Catches skim milk thrown from a spinning drum and leads it to a jug. Datum: the spout's floor underside, z = 0, 169 mm above the bench.

- Head below: a flat ledge out to 60.9 mm radius, inside it an upright rim of 55.35 mm radius, 7 mm high.
- Drum: a 50° cone through radius 20, z 36.4, and radius 39.5, z 13.2, with a 40 mm neck above it. Keep 1.5 mm clear.
- Milk leaves the neck at z 44, at about 19 m/s, up to 50 L/h.
- Spacer above: stands on this piece's rim at z 20. Its ring, 136.1 mm across and 5.2 mm deep, centres in the mouth.
- Jug: up to 120 mm tall, on the bench, clear of a foot of 105 mm radius.
- Load: about 70 N on the rim.
- Lifted off and washed daily; 3,000 a year.

Milk has to land outside a lip, run round a trough and fall into a jug, and the piece must wash clean. One drawn sheet does all of that without a seam: 0.8 mm stainless 304, trimmed, pierced and polished.

The centre rises as a 39° cone to a 51 mm hole. Its lip is 10 mm below the milk's path and 2.0 mm from the drum. The cone's upright foot fits round the head's rim, and the floor rests on the ledge.

The trough is 139 mm across at its rim, 20 mm up, where the spacer stands. Walls lean out by 8° and the floor's corners have a 4 mm radius, so the sheet draws and leaves the punch.

The chute reaches 218 mm from the axis, so a jug stands well clear of the foot. Its floor droops 32 mm on the way and ends 136 mm above the bench, over the tallest jug.

The part in FreeCAD (millimetres):

```python
"""Skim spout."""

from math import asin, atan, cos, radians, sin, tan

import FreeCAD as App
import Part
from FreeCAD import Vector

SPOUT_T, SPOUT_R, SPOUT_H, SPOUT_DRAFT, SPOUT_CORNER, SPOUT_OVER = 0.8, 69.5, 20, 8, 4, 18
CHUTE_L, CHUTE_ROOT_W, CHUTE_TIP_W, CHUTE_BLEND, CHUTE_NOSE = 218, 56, 33, 50, 14
FLOOR_FROM, FLOOR_R, EDGE_FROM, EDGE_R = 80, 310, 93, 205
SKIM_HOLE = 51
DOME_R = 55.3
DOME_H = 10
DOME_LIP = 1.5
SKIM_SLOPE = 39


def turned(profile):
    """The solid that a profile sweeps round the z axis, with its corners rounded."""
    points = [Vector(p[0], 0, p[1]) for p in profile]
    edges = []
    here = points[0]
    for p, before, at, after in zip(profile[1:], points, points[1:], points[2:]):
        if len(p) == 2:
            edges.append(Part.LineSegment(here, at).toShape())
            here = at
            continue
        r = p[2]
        back = (before - at).normalize()
        ahead = (after - at).normalize()
        half = back.getAngle(ahead) / 2
        start = at + back * (r / tan(half))
        middle = at + (back + ahead).normalize() * (r / sin(half) - r)
        end = at + ahead * (r / tan(half))
        edges.append(Part.LineSegment(here, start).toShape())
        edges.append(Part.Arc(start, middle, end).toShape())
        here = end
    edges.append(Part.LineSegment(here, points[-1]).toShape())
    edges.append(Part.LineSegment(points[-1], points[0]).toShape())
    return Part.Face(Part.Wire(edges)).revolve(Vector(0, 0, 0), Vector(0, 0, 1), 360)


def shifted(profile, by):
    """The profile that runs parallel to this one, on its left."""
    points = [Vector(p[0], p[1], 0) for p in profile]
    lefts = [Vector(0, 0, 1).cross(b - a).normalize() for a, b in zip(points, points[1:])]
    moved = []
    for p, point, a, b in zip(profile, points, lefts[:1] + lefts, lefts + lefts[-1:]):
        at = point + (a + b) * (by / (1 + a.dot(b)))
        moved.append((at.x, at.y, p[2] + (by if a.cross(b).z < 0 else -by)) if len(p) > 2 else (at.x, at.y))
    return moved


def dome(slope, hole):
    """The underside of a spout's centre cone, from the axis over the lip round its hole to the trough's floor."""
    lip = hole / 2 + DOME_LIP
    top = DOME_H + (DOME_R - lip) * tan(radians(slope))
    return [(0, top), (lip, top, 3), (DOME_R, DOME_H, 3), (DOME_R + 0.3, 0, 2.8), (DOME_R + 4, 0)]


def drooped(x, z, radius, angle):
    """The point where an arc that starts level at (x, z) has turned down by an angle in radians."""
    return x + radius * sin(angle), z - radius * (1 - cos(angle))


def across(start, middle, end, *corners):
    """The solid that runs across the whole spout, with a profile of an arc and the corners that close it."""
    y = -2 * SPOUT_R
    arc = [Vector(x, y, z) for x, z in (start, middle, end)]
    lines = Part.makePolygon([arc[2]] + [Vector(x, y, z) for x, z in corners] + [arc[0]])
    wire = Part.Wire([Part.Arc(*arc).toShape()] + lines.Edges)
    return Part.Face(wire).extrude(Vector(0, 4 * SPOUT_R, 0))


def plan(grow, depth):
    """The outline of the trough and its chute, at a depth below the top of the drafted form."""
    by = depth * tan(radians(SPOUT_DRAFT))
    narrowing = (CHUTE_ROOT_W - CHUTE_TIP_W) / 2 / (CHUTE_L - SPOUT_R)
    lean = atan(narrowing)
    side = (CHUTE_ROOT_W / 2 + narrowing * SPOUT_R + grow) * cos(lean) - by
    r, blend = SPOUT_R + grow - by, CHUTE_BLEND - grow + by

    # The blend touches the trough's circle and the chute's side
    turn = asin((side + blend) / (r + blend)) - lean
    cx, cy = (r + blend) * cos(turn), (r + blend) * sin(turn)
    half = (turn + radians(90) - lean) / 2
    x0, y0 = r * cos(turn), r * sin(turn)
    x1, y1 = cx - blend * cos(half), cy - blend * sin(half)
    x2, y2 = cx - blend * sin(lean), cy - blend * cos(lean)
    x3 = CHUTE_L + SPOUT_OVER - by
    y3 = (side - x3 * sin(lean)) / cos(lean)
    z = SPOUT_H + SPOUT_OVER - depth
    return Part.Wire([
        Part.LineSegment(Vector(x3, -y3, z), Vector(x3, y3, z)).toShape(),
        Part.LineSegment(Vector(x3, y3, z), Vector(x2, y2, z)).toShape(),
        Part.Arc(Vector(x2, y2, z), Vector(x1, y1, z), Vector(x0, y0, z)).toShape(),
        Part.Arc(Vector(x0, y0, z), Vector(-r, 0, z), Vector(x0, -y0, z)).toShape(),
        Part.Arc(Vector(x0, -y0, z), Vector(x1, -y1, z), Vector(x2, -y2, z)).toShape(),
        Part.LineSegment(Vector(x2, -y2, z), Vector(x3, -y3, z)).toShape(),
    ])


def spout_form(slope, hole, inset):
    """The solid that fills a spout to its outside, or to a face that lies further in by inset; it runs on past the trimmed edges."""
    grow = SPOUT_OVER * tan(radians(SPOUT_DRAFT)) - inset / cos(radians(SPOUT_DRAFT))
    form = Part.makeLoft([plan(grow, 0), plan(grow, 90)], True, True)

    # The floor is level in the trough and droops along the chute
    floor_end = drooped(FLOOR_FROM, inset, FLOOR_R + inset, radians(35))
    above_floor = across(
        (FLOOR_FROM, inset),
        drooped(FLOOR_FROM, inset, FLOOR_R + inset, radians(17.5)),
        floor_end,
        (floor_end[0], 60),
        (-90, 60),
        (-90, inset),
    )
    form = form.common(above_floor)
    rim = [e for e in form.Edges if e.BoundBox.ZMax < inset + 0.1 and e.BoundBox.XLength > 20]
    form = form.makeFillet(SPOUT_CORNER - inset, rim)
    return form.cut(turned(shifted(dome(slope, hole), inset) + [(DOME_R + 4, -1), (0, -1)]))


slope = SKIM_SLOPE
hole = SKIM_HOLE

edge_angle = asin((CHUTE_L - EDGE_FROM) / EDGE_R)
edge_end = drooped(EDGE_FROM, SPOUT_H, EDGE_R, edge_angle)
trim = across(
    (EDGE_FROM, SPOUT_H),
    drooped(EDGE_FROM, SPOUT_H, EDGE_R, edge_angle / 2),
    edge_end,
    (CHUTE_L, -60),
    (-90, -60),
    (-90, SPOUT_H),
)
tip = Vector(CHUTE_L, 0, edge_end[1])
nose = min(trim.Edges, key=lambda e: e.CenterOfMass.distanceToPoint(tip))
trim = trim.makeFillet(CHUTE_NOSE, [nose])
trim = trim.fuse(Part.makeCylinder(DOME_R, 2 * SPOUT_H))
trim = trim.cut(Part.makeCylinder(hole / 2, 140, Vector(0, 0, -70)))

result = spout_form(slope, hole, 0).cut(spout_form(slope, hole, SPOUT_T)).common(trim).removeSplitter()
Part.show(result)
```
